Seven small rollers guide the turning door of a robot's goods bay, and some of them also carry its 1.3 kg.

What the roller must fit:
- an aluminium ring of 195.5 mm radius, 4 mm thick, whose edge runs on it with 0.15 mm of play; where the door rests, the ring's flat face needs support from below, and elsewhere 1 mm of end play;
- a running diameter of 18 mm;
- a 695 ball bearing, 5 x 13 x 4 mm, pressed in;
- a shoulder screw, whose 8 mm head stands 1 mm beyond the bearing, on a shim of 7 mm diameter.

A push on the door may load one roller with about 60 N. It must run quietly and without grease in a hotel corridor at night. Yearly need: 14,000.

Quiet, dry running on aluminium points to acetal. I turn the roller from bar, with track and bearing seat in one chucking, so that they run true to each other. A moulded track would need draft and would tilt against the ring's edge.

The track is 18 mm across and 5 high, the ring's 4 plus 1 of play. Below it a flange, 23 across and 2 thick, reaches about 2.3 mm under the ring and carries the door. The same roller, turned over, guides without carrying.

The bearing's seat is 12.92 mm for a 13 mm bearing, a light press that acetal allows, with a 0.3 lead-in. It is 4 deep and ends at a lip, which stops the bearing. The lip's 10 mm bore leaves 1 mm round the screw's head, so the head sinks partly into the roller and the whole stays low. Total height is 7 mm.

CAD program (build123d, mm):

```python
"""Door roller."""

from build123d import *

COVE = 1  # default radius for corners that swept rounds; this roller has none
ROLLER_D = 18
ROLLER_FLANGE = (23, 2)
ROLLER_H = 7
ROLLER_BEARING = (5, 7.6, 13, 4)
ROLLER_PRESS = 0.08
ROLLER_LIP_D = 10


def swept(points, half=180, coves=(), cove=COVE):
    """A section of (radius, height) points turned about Z, half degrees to each side of X; coves numbers the corners that are rounded."""
    with BuildPart() as ring:
        with BuildSketch(Plane.XZ.rotated((0, 0, -half))) as section:
            Polygon(*points, align=None)
            for k in coves:
                fillet(section.vertices().sort_by_distance((*points[k], 0))[0], cove)
        revolve(axis=Axis.Z, revolution_arc=2 * half)
    return ring.part


seat, wide, (flange, lip) = (ROLLER_BEARING[2] - ROLLER_PRESS) / 2, ROLLER_BEARING[3], ROLLER_FLANGE

result = swept([(seat + 0.3, 0), (flange / 2, 0), (flange / 2, lip), (ROLLER_D / 2, lip), (ROLLER_D / 2, ROLLER_H),
              (ROLLER_LIP_D / 2, ROLLER_H), (ROLLER_LIP_D / 2, wide), (seat, wide), (seat, 0.3)])
```
